Where a robot's main cable bundle comes up through the turning joint at its base, chips and dust must not fall down the pipe. The bundle is 20 mm thick and stands on the joint's axis. Round it, a plastic guide offers a round pocket, 54 mm across and 5 mm deep, open at the top. The pocket's floor has a 38 mm hole, through which the bundle passes. As the joint turns, the bundle twists by about 50° each way inside the pocket, and its sleeve must not be chafed. The seal is fitted last, when both ends of the harness already carry plugs far larger than the bundle. It must come out by hand for service. We need 400 a year.

The plugs rule out a closed ring, so this is a ring with one slit, sprung open round the bundle and pushed into the pocket. Closed-cell foam does that and is soft enough for the bundle to turn in.

The outside is 57.2 mm for the 54 mm pocket. That squeeze holds the ring without glue and presses the 0.6 mm slit shut. The bore is 20 mm, the size of the bundle, so it touches without gripping hard and the cables can twist. The sheet is 5 mm thick and fills the pocket flush. The ledge round the 38 mm hole keeps the ring from being pushed through.

It is a flat shape, laser cut from sheet.

The model, in build123d:

```python
"""Cable seal."""

import math
from typing import NamedTuple
from build123d import *

STOCK = 3  # on cast faces that are machined
LEAD = 0.5  # lead-in chamfer
PITCH = {3: 0.5, 4: 0.7, 5: 0.8, 6: 1, 8: 1.25, 10: 1.5}
CLEAR = {3: 3.4, 4: 4.5, 5: 5.5, 6: 6.6, 8: 9, 10: 11}
SINK = {3: 6, 4: 8, 5: 10, 6: 11, 8: 14, 10: 17}


def top(z, x=0, y=0):
    return Plane((x, y, z), (1, 0, 0), (0, 0, 1))


class Seat(NamedTuple):
    """A bored seat under its mouth; cored: the diameter that is open before."""
    plane: Plane
    d: float
    depth: float
    cored: float = 0
    lead: float = LEAD


class Pad(NamedTuple):
    """A round face, machined down to the plane."""
    plane: Plane
    d: float
    cored: float = 0
    high: float = STOCK


class Undercut(NamedTuple):
    """The far side of a flange, faced in to a diameter."""
    plane: Plane
    d: float
    wide: float


class Flat(NamedTuple):
    """A face or pocket, machined down to the plane."""
    plane: Plane
    corners: list
    high: float = STOCK


class Groove(NamedTuple):
    """One pass of a cutter along the plane's x axis: a keyseat or channel, or without a width the 90 degree notch of a zero mark."""
    plane: Plane
    start: float
    stop: float
    depth: float = 1.5
    width: float = 0


class Holes(NamedTuple):
    """Drilled holes; with a pitch they are tapped to depth and drilled to drilled."""
    plane: Plane
    spots: list
    d: float
    depth: float
    pitch: float = 0
    drilled: float = 0
    sink: tuple = ()
    reamed: bool = False


class Screws(NamedTuple):
    """A screwed joint: the plane is the face of the tapped piece, grip what lies under the heads."""
    plane: Plane
    spots: list
    m: int
    length: int
    grip: float
    button: bool = False

    def tapped(self, plane=None):
        depth = math.ceil(self.length - self.grip + 2 * PITCH[self.m])
        return Holes(plane or self.plane, self.spots, self.m, depth, PITCH[self.m], depth + 2 * PITCH[self.m])

    def clear(self, plane=None, sunk=0):
        return Holes((plane or self.plane).offset(self.grip + sunk), self.spots, CLEAR[self.m], self.grip + sunk + 0.5, sink=(SINK[self.m], sunk) if sunk else ())


class Sheet(NamedTuple):
    """A sheet on a plane; holes are (x, y, diameter), windows lists of corners."""
    plane: Plane
    t: float
    corners: list
    holes: list = ()
    flanges: list = ()
    windows: list = ()


class Clip(NamedTuple):
    """A rubber-lined P-clip, with legs so long that the screw head clears the loop: it stands on z = 0, the bundle runs along y, and its screw and the legs' end lie on the x axis."""
    d: int
    screw: float
    end: float
    run: float
    arc: int
    band: int = 12
    t: float = 0.8
    liner: float = 1.5
    m: int = 5

    @property
    def rise(self):
        return self.d / 2 + self.liner + self.t

    def screws(self, plane):
        return Screws(plane, [(self.screw, 0)], self.m, 8, 2 * self.t + 0.2, True)


LOW_CLIP = Clip(20, 18.5, 24.5, 8, 299)
FOAM_T = 5
GUIDE_POCKET = 54
SEAL_HALF = [[(r, 0.3, 0), (r, r, r - 0.7), (-r, r, r - 0.4)] for r in (GUIDE_POCKET / 2 + 1.6, LOW_CLIP.d / 2)]  # outside and bore, from the slit half way round
CABLE_SEAL = Sheet(top(0), FOAM_T, [*SEAL_HALF[0], *[(x, -y, r) for x, y, r in (*SEAL_HALF[0][::-1], *SEAL_HALF[1])], *SEAL_HALF[1][::-1]])  # a slit ring, sprung round the bundle, which turns in it


def outline(corners, inset=0):
    """A face through corners (x, y, radius) that run anticlockwise, moved in by inset."""
    points, arcs = [Vector(x, y) for x, y, _ in corners], []
    for k, p in enumerate(points):
        a, b = (p - points[k - 1]).normalized(), (points[(k + 1) % len(points)] - p).normalized()
        side, in_a, in_b = math.copysign(1, a.cross(b).Z), Vector(-a.Y, a.X), Vector(-b.Y, b.X)
        r = side * max(corners[k][2] - side * inset, 1) if corners[k][2] else 0
        centre = p + (in_a + in_b) * ((inset + r) / (1 + a.dot(b)))
        arcs.append([centre - n * r for n in (in_a, (in_a + in_b).normalized(), in_b)])
    edges = []
    for k, arc in enumerate(arcs):
        edges.append(Edge.make_line(arcs[k - 1][2], arc[0]))
        if corners[k][2]:
            edges.append(Edge.make_three_point_arc(*arc))
    return Face(Wire(edges))


def disc(d):
    return Face(Wire.make_circle(d / 2))


def prism(plane, face, low, high):
    return Solid.extrude(plane.offset(low) * face, plane.z_dir * (high - low))


def revolved(points, plane=Plane.XY):
    """The solid that points (radius, z) sweep about the plane's normal."""
    return plane * Solid.revolve(Face(Wire.make_polygon([(r, 0, z) for r, z in points])), 360, Axis.Z)


def groove_cutter(groove):
    with BuildPart() as cut:
        for z in (-groove.depth, 2):
            with BuildSketch(top(z, (groove.start + groove.stop) / 2)):
                SlotCenterToCenter(groove.stop - groove.start, groove.width or 2 * (z + groove.depth) + 0.1)
        loft()
    return groove.plane * cut.solid()


def cutters(features):
    """The metal that seats, pads, flats, grooves and holes take away."""
    solids = []
    for f in features:
        if isinstance(f, Flat):
            solids.append(prism(f.plane, outline(f.corners), 0, f.high + 1))
        elif isinstance(f, Pad):
            solids.append(prism(f.plane, disc(f.d), 0, f.high + 1))
        elif isinstance(f, Undercut):
            solids.append(revolved([(f.d / 2, 0), (f.d, 0), (f.d, -f.wide), (f.d / 2, -f.wide)], f.plane))
        elif isinstance(f, Groove):
            solids.append(groove_cutter(f))
        elif isinstance(f, Seat):
            mouth = [(f.d / 2, -f.lead), (f.d / 2 + f.lead + 0.2, 0.2)] if f.lead else [(f.d / 2, 0.2)]
            solids.append(revolved([(0, -f.depth), (f.d / 2, -f.depth), *mouth, (0, 0.2)], f.plane))
        else:
            r, core, end = f.d / 2, drill_size(f) / 2, f.drilled or f.depth
            shank = [(0, -end - 0.6 * core), (core, -end)] + ([(core, -f.depth), (r, -f.depth)] if f.drilled else [])
            mouth = [(r, -f.sink[1]), (f.sink[0] / 2, -f.sink[1]), (f.sink[0] / 2, 1)] if f.sink else [(r, 1)]
            hole = revolved((shank if r else []) + mouth + [(0, 1)])
            solids += [f.plane.location * Pos(x, y) * hole for x, y in f.spots]
    return solids


def drill_size(holes):
    return round(holes.d - holes.pitch + 0.01, 1) if holes.pitch else round(holes.d, 1) - (0.2 if holes.d < 13 else 0.25) * holes.reamed


def flange_frames(sheet, flange):
    """The axis of a flange's bend, and its plane before bending. The inner radius is one thickness."""
    along = (Vector(flange.b) - Vector(flange.a)).normalized()
    return Axis((*flange.a, 2 * sheet.t if flange.angle > 0 else -sheet.t), -along), Plane((*flange.a, sheet.t), along, (0, 0, -1))


def pierced(corners, holes, windows=()):
    return Face(outline(corners).outer_wire(), [Pos(x, y) * Wire.make_circle(d / 2) for x, y, d in holes] + [outline(w).outer_wire() for w in windows])


def sheet_piece(sheet, tapped=()):
    leaves = [sheet_piece(Sheet(flange_frames(sheet, f)[1], sheet.t, f.corners, f.holes, f.lips)) for f in sheet.flanges]
    with BuildPart() as piece:
        add(prism(sheet.plane, pierced(sheet.corners, sheet.holes, sheet.windows), 0, sheet.t))
        for flange, leaf in zip(sheet.flanges, leaves):
            axis, _ = flange_frames(sheet, flange)
            root = Face(Wire.make_polygon([(*flange.a, 0), (*flange.b, 0), (*flange.b, sheet.t), (*flange.a, sheet.t)]))
            add(sheet.plane * Solid.revolve(root, abs(flange.angle), axis if flange.angle > 0 else -axis))
            add(sheet.plane * leaf.solid().rotate(axis, flange.angle))
        if tapped:
            add(cutters(tapped), mode=Mode.SUBTRACT)
    return piece.part


sheet = CABLE_SEAL
tapped = ()

leaves = [sheet_piece(Sheet(flange_frames(sheet, f)[1], sheet.t, f.corners, f.holes, f.lips)) for f in sheet.flanges]
with BuildPart() as piece:
    add(prism(sheet.plane, pierced(sheet.corners, sheet.holes, sheet.windows), 0, sheet.t))
    for flange, leaf in zip(sheet.flanges, leaves):
        axis, _ = flange_frames(sheet, flange)
        root = Face(Wire.make_polygon([(*flange.a, 0), (*flange.b, 0), (*flange.b, sheet.t), (*flange.a, sheet.t)]))
        add(sheet.plane * Solid.revolve(root, abs(flange.angle), axis if flange.angle > 0 else -axis))
        add(sheet.plane * leaf.solid().rotate(axis, flange.angle))
    if tapped:
        add(cutters(tapped), mode=Mode.SUBTRACT)

result = piece.part
```
